Oil enters a damper's 50 mm remote reservoir through this end piece. Take the reservoir head's end face as the datum. Inside, the head has an M40 x 1 thread 8 mm deep, then a 38 mm bore down to a floor at 19 mm. On the floor lies a 33 mm valve shim, which must be free to lift, held by an M5 screw and nut whose tip comes up to 10.3 mm. The hose end sits on the axis: a 13 mm hexagon, a 14 mm sealing washer and 10 mm of M10 x 1 thread. Air is bled beside it through a hole shut by an M5 x 10 countersunk screw with a 5 x 1.5 mm O-ring. Oil reaches 75 bar, and spray and salt reach the outside. 400 a year.

At 75 bar the oil pushes on the 38 mm bore with 8.5 kN. The M40 thread carries that, and an O-ring of 2 mm cord on a spigot below it does the sealing. I turn the piece from 6061 bar and anodise it black.

The hose needs a deep thread, but the valve's nut wants the same space. So a 4 mm boss stands on the outer face, which gives 13 mm of thread, and an 18 mm cup inside clears the screw's tip by more than 3 mm. The spigot stops 2.5 mm short of the floor, so the shim can lift.

The bleed hole sits 13.5 mm off the axis, where its countersink just clears the hexagon's corners. Below the screw it narrows to 2 mm and opens at the spigot's end. The boss is milled from a round pad left by the lathe and follows both holes.

CAD program (FreeCAD, mm):

```python
"""Reservoir cap. z = 0 is the outer face of its 50 mm rim, and z runs into the head, whose end face lies at z = 2."""

import FreeCAD as App
import Part
from FreeCAD import Vector
from math import radians, tan

RELIEF = 2
PORT_D = 10
PORT_DEPTH = 13
RES_D = 50
LID_T = 2
LID_THREAD = 40
LID_BORE = 38
LID_THREAD_L = 8
LID_SPIGOT = 16.5
LID_CUP = 18
LID_BOSS, PORT_BOSS_R, BLEED_BOSS_R, BLEED_R, BLEED_D = 4, 8, 7, 13.5, 5
BLEED_DEPTH = 11.3
BLEED_CORE = 12.6
BLEED_HOLE = 2
BLEED_SEAT_D = 8
BLEED_SEAT_L = 3.8
GLAND_DEPTH, GLAND_WIDTH, GLAND_Z = 1.6, 2.7, 13.5


def turned(points):
    """A solid of revolution about Z from its (radius, z) profile."""
    wire = Part.makePolygon([Vector(r, 0, z) for r, z in points + points[:1]])
    return Part.Face(wire).revolve(Vector(0, 0, 0), Vector(0, 0, 1), 360)


def lid_blank():
    end = LID_T + LID_SPIGOT
    spigot_r = (LID_BORE - 0.1) / 2
    thread_end = LID_T + LID_THREAD_L
    cup_z = PORT_DEPTH - LID_BOSS
    return turned([
        (0, 0),
        (RES_D / 2 - 0.8, 0),
        (RES_D / 2, 0.8),
        (RES_D / 2, LID_T),
        # thread and its relief
        (LID_THREAD / 2 - 0.8, LID_T),
        (LID_THREAD / 2 - 0.8, LID_T + RELIEF),
        (LID_THREAD / 2, LID_T + RELIEF),
        (LID_THREAD / 2, thread_end - 0.8),
        (LID_THREAD / 2 - 0.8, thread_end),
        # spigot with the O-ring gland
        (spigot_r, thread_end),
        (spigot_r, GLAND_Z),
        (LID_BORE / 2 - GLAND_DEPTH, GLAND_Z),
        (LID_BORE / 2 - GLAND_DEPTH, GLAND_Z + GLAND_WIDTH),
        (spigot_r, GLAND_Z + GLAND_WIDTH),
        (spigot_r, end - 0.8),
        (spigot_r - 0.8, end),
        # room for the base valve's nut
        (LID_CUP / 2, end),
        (LID_CUP / 2, cup_z),
        (0, cup_z),
    ])


def lid_boss():
    bleed = Part.makeCylinder(BLEED_BOSS_R, LID_BOSS, Vector(BLEED_R, 0, -LID_BOSS))
    boss = Part.makeCylinder(PORT_BOSS_R, LID_BOSS, Vector(0, 0, -LID_BOSS))
    boss = boss.fuse(bleed).removeSplitter()
    # the two upright edges where the bosses meet
    corners = [
        e for e in boss.Edges
        if e.BoundBox.ZLength > LID_BOSS / 2
        and e.BoundBox.XLength < 0.01
        and abs(e.CenterOfMass.y) > 1
    ]
    return boss.makeFillet(3.5, corners)


def bleed_port():
    """The countersunk, stepped bleed hole, which ends in the drill's point."""
    sink_r = 1.12 * BLEED_D
    seat_r = BLEED_SEAT_D / 2
    core_r = (BLEED_D - 0.8) / 2
    hole = turned([
        (0, 0),
        (sink_r, 0),
        (seat_r, sink_r - seat_r),
        (seat_r, BLEED_SEAT_L),
        (BLEED_D / 2, BLEED_SEAT_L),
        (BLEED_D / 2, BLEED_DEPTH),
        (core_r, BLEED_DEPTH),
        (core_r, BLEED_CORE),
        (0, BLEED_CORE + core_r / tan(radians(140 / 2))),
    ])
    return hole.translated(Vector(BLEED_R, 0, -LID_BOSS))


port = Part.makeCylinder(PORT_D / 2, PORT_DEPTH, Vector(0, 0, -LID_BOSS))
bleed_hole = Part.makeCylinder(
    BLEED_HOLE / 2,
    LID_BOSS + LID_T + LID_SPIGOT + 1,
    Vector(BLEED_R, 0, -LID_BOSS),
)

result = lid_blank().fuse(lid_boss()).cut(port).cut(bleed_port()).cut(bleed_hole).removeSplitter()
Part.show(result)
```
